This is the lower half of an exoskeleton's adjustable shank, from the length setting to the ankle. Positions are below the knee axis, with the shank set to 405 mm.

- Upper half: 12 mm plate, 48 mm wide, ending at 186 mm, on the outer side. It has a 37.9 mm tongue between edge rebates 2.3 mm deep, and two 6.6 mm slots 10 mm either side of the middle, with the centres of their round ends at 88 and 177 mm. This part slides 44 mm up and 17 mm down on it, and must pass on 170 N m of knee torque.
- Ankle: 15 mm pin at 405 mm, 30 mm forward. Bushes are 17 mm outside and 12 mm long, with 1 mm flanges. The foot's fork is 24.5 mm wide, its floor 22 mm below the pin.
- Actuator bracket: a 12.3 mm slot and 36 mm high, centred at 249 mm; it brings 2,400 N.
- A calf cuff and an outer cover also mount here.
- The foot pushes up with 950 N, 50 mm inward.

Make two a year, usable on either leg.

Three neighbours want three thicknesses, so I mill this link from a 7075 block: 16 mm in general, 12 mm between 200 and 285 mm for the actuator bracket, and 22 mm at the ankle hub.

Above 200 mm, a 38 mm groove leaves two lips 2 mm high. They run in the upper half's rebates and carry the knee torque, while four M6 screws only hold the length. Both faces are alike, so one design serves either leg.

The 30 mm hub is bored 17 mm for the bushes. With their flanges it measures 24 mm, which leaves 0.5 mm in the fork. The link's lower edge clears the fork's floor by more than 5 mm.

At 249 mm the bracket has two M6 threads and two 8 mm dowels. The dowel holes leave 32 x 12 mm, and 950 x 0.050 = 47.5 N m sideways gives 62 MPa there. Further M5 threads take the cuff, and 4.5 mm holes the cover. Three triangular windows lighten the lower part.

CAD program (OpenSCAD, mm):

```openscad
// Lower shank link.

$fn = 96;
eps = 0.01;

HIP_Z = 965;
THIGH = 440;
SHANK = 405;
KNEE_Z = HIP_Z - THIGH;
ANKLE_Y = -30;
PLATE = 12;  // thickness of the upper half, and of this link where the bracket sits
CLEAR_M4 = 4.5;
DOWEL_D = 8;

// The points and their twins at -X.
function mirrored(points) = [for (p = points, side = [1, -1]) [side * p.x, p.y]];

HEEL_PIN = [42, 109];
ANKLE_LEAN = 12.5;
ANKLE_REACH = 171;
ANKLE_TRUNNION = HEEL_PIN + ANKLE_REACH * [sin(ANKLE_LEAN), cos(ANKLE_LEAN)];
ANKLE_PIN_D = 15;
ANKLE_BUSH = [12, 23, 1];
ANKLE_SEAT = ANKLE_PIN_D + 2 * ANKLE_BUSH[2];
LINK_W = 48;
SHANK_SLOT = [88, 177];
LOWER_TOP = -123;
SHORTER = 44;  // the shank's length can be set from 361 to 422
LONGER = 17;
SHANK_SCREWS = [for (x = [-10, 10], y = [-SHANK_SLOT[0] - SHORTER, LONGER - SHANK_SLOT[1]]) [x, y]];
LINK_T = 16;  // the lower link's thickness
LINK_RELIEF = [-200, -285];  // the stretch that is milled down to a plate's for yoke and cuff
GUIDE_W = 38;
ANKLE_HUB_D = 30;
ANKLE_HUB_W = 2 * (ANKLE_BUSH[0] - ANKLE_BUSH[2]);
ANKLE_YOKE_Y = ANKLE_TRUNNION[1] - KNEE_Z;
ANKLE_YOKE_SCREWS = [for (y = [-10, 10]) [0, ANKLE_YOKE_Y + y]];
ANKLE_YOKE_DOWELS = mirrored([[15, ANKLE_YOKE_Y]]);
CUFF_PLATE_SCREWS = mirrored([[15, -214], [15, -276]]);
SHANK_COVER_SCREWS = [[0, -278], [-16, -371]];  // both lie below the yoke

half = LINK_W / 2;
eye = 16;
seat_chamfer = 1;

function unit(v) = v / norm(v);

// Points of the arc of radius r that rounds corner p between its neighbours a and b.
function corner_arc(a, p, b, r) =
    let (
        u = unit(a - p),
        v = unit(b - p),
        h = acos(u * v) / 2,
        centre = p + unit(u + v) * r / sin(h),
        start = p + u * r / tan(h) - centre,
        from = atan2(start.y, start.x),
        sweep = sign(cross(v, u)) * (180 - 2 * h),
        steps = ceil($fn * abs(sweep) / 360)
    )
    [for (i = [0:steps]) centre + r * [cos(from + sweep * i / steps), sin(from + sweep * i / steps)]];

// A closed profile through corners [x, y, radius].
module outline(corners) {
    n = len(corners);
    xy = [for (c = corners) [c[0], c[1]]];
    polygon([
        for (i = [0:n - 1])
            each corner_arc(xy[(i + n - 1) % n], xy[i], xy[(i + 1) % n], corners[i][2])
    ]);
}

module through(points, d) {
    for (p = points)
        translate(p)
            cylinder(d = d, h = ANKLE_HUB_W + 2, center = true);
}

module body() {
    linear_extrude(LINK_T, center = true)
        outline([
            [-half, LOWER_TOP, 3],
            [-half, 36 - SHANK, 20],
            [ANKLE_Y - eye, 12 - SHANK, eye],
            [ANKLE_Y - eye, -SHANK - eye, eye],
            [ANKLE_Y + 8, -SHANK - eye, eye],
            [half, 32 - SHANK, 20],
            [half, LOWER_TOP, 3]
        ]);
}

module relief() {
    for (way = [0, 1])  // both faces are alike, so that the link serves either leg
        mirror([0, 0, way])
            translate([0, LINK_RELIEF[1], PLATE / 2])
                linear_extrude(PLATE) {
                    translate([-LINK_W, 0])
                        square([2 * LINK_W, LINK_RELIEF[0] - LINK_RELIEF[1]]);
                    translate([-GUIDE_W / 2, 0])
                        square([GUIDE_W, -LINK_RELIEF[1]]);
                }
}

module lattice() {
    ys = [-305, -333, -361];
    for (k = [0:2]) {
        s = k % 2 == 0 ? 1 : -1;
        y = ys[k];
        linear_extrude(2 * PLATE, center = true)
            outline([[s * 14, y + 21, 4.5], [-s * 17, y, 4.5], [s * 14, y - 21, 4.5]]);
    }
}

// Chamfers both mouths of the ankle's bore.
module lead_in() {
    for (way = [0, 1])
        mirror([0, 0, way])
            translate([ANKLE_Y, -SHANK, ANKLE_HUB_W / 2 - seat_chamfer])
                cylinder(r1 = ANKLE_SEAT / 2, r2 = ANKLE_SEAT / 2 + seat_chamfer + eps, h = seat_chamfer + eps);
}

difference() {
    union() {
        difference() {
            body();
            relief();
        }
        translate([ANKLE_Y, -SHANK])
            cylinder(d = ANKLE_HUB_D, h = ANKLE_HUB_W, center = true);
    }
    lattice();
    through([[ANKLE_Y, -SHANK]], ANKLE_SEAT);
    lead_in();
    through(concat(SHANK_SCREWS, ANKLE_YOKE_SCREWS), 6);
    through(ANKLE_YOKE_DOWELS, DOWEL_D);
    through(CUFF_PLATE_SCREWS, 5);
    through(SHANK_COVER_SCREWS, CLEAR_M4);
}
```
